Beside a robot track lies a sheet-metal tray, 2 mm thick and about 228 mm wide, in which a cable chain rolls out. This part ties the tray to the concrete floor, and the tray lies flat on top of it. At three places two tray lengths meet over its middle, and at one the last length ends there; at two others it also holds the chain's fixed end or a connector box, whose flanges are 4 mm thick. All of these use M6 screws from above, 101 mm either side of the tray's centre line and 18 mm either side of the part's middle. The chain tugs with about 100 N, and 360 parts are needed a year.

Since the tray lies on this part, nothing may stand above its top. Two countersunk 6 mm concrete screws, 60 mm either side of the centre line, fix it to the floor with their heads sunk. They sit inside the four tray screws, below the tray's floor. Their holes are 8 mm: a 6 mm concrete screw is named after its drill, and its thread is about 7.5 mm across, so the 6.6 mm that suits an M6 screw would be 0.9 mm too small. The countersinks are 13.44 mm wide.

The material is S235 flat bar, sawn to 224 x 80 mm. The length carries the tray screws with 11 mm to spare at each end. The 80 mm width supports both tray ends at a joint.

The thickness of 8 mm comes from the threads. An M6 x 12 screw through a 4 mm flange and the 2 mm tray still has 6 mm of thread, one diameter, and doesn't reach the floor. The 100 N tug is small for four such screws.

Tapped holes go right through, so no nuts are needed where no one can reach.

The model, in CadQuery:

```python
"""Tray strap."""

import cadquery as cq

SCREW_Y = 18
STRAP_W, STRAP_L, STRAP_T, STRAP_FLOOR_X = 224, 80, 8, 60
STRAP_HOLES = [(x, y) for x in (-101, 101) for y in (-SCREW_Y, SCREW_Y)]
SUNK_HEADS = {6: (13.44, 3.72, 4), 16: (33.6, 8.8, 10)}
FLOOR_HOLE = 8  # a 6 mm concrete screw's thread is about 7.5 across
STRAP_TAPS = 6

result = (
    cq.Workplane("XY")
    .box(STRAP_W, STRAP_L, STRAP_T, centered=(True, True, False))
    .faces(">Z")
    .workplane(origin=(0, 0, STRAP_T))
    .pushPoints(STRAP_HOLES)
    .hole(STRAP_TAPS)
    .pushPoints([(-STRAP_FLOOR_X, 0), (STRAP_FLOOR_X, 0)])
    .cskHole(FLOOR_HOLE, SUNK_HEADS[6][0], 90)
)
```
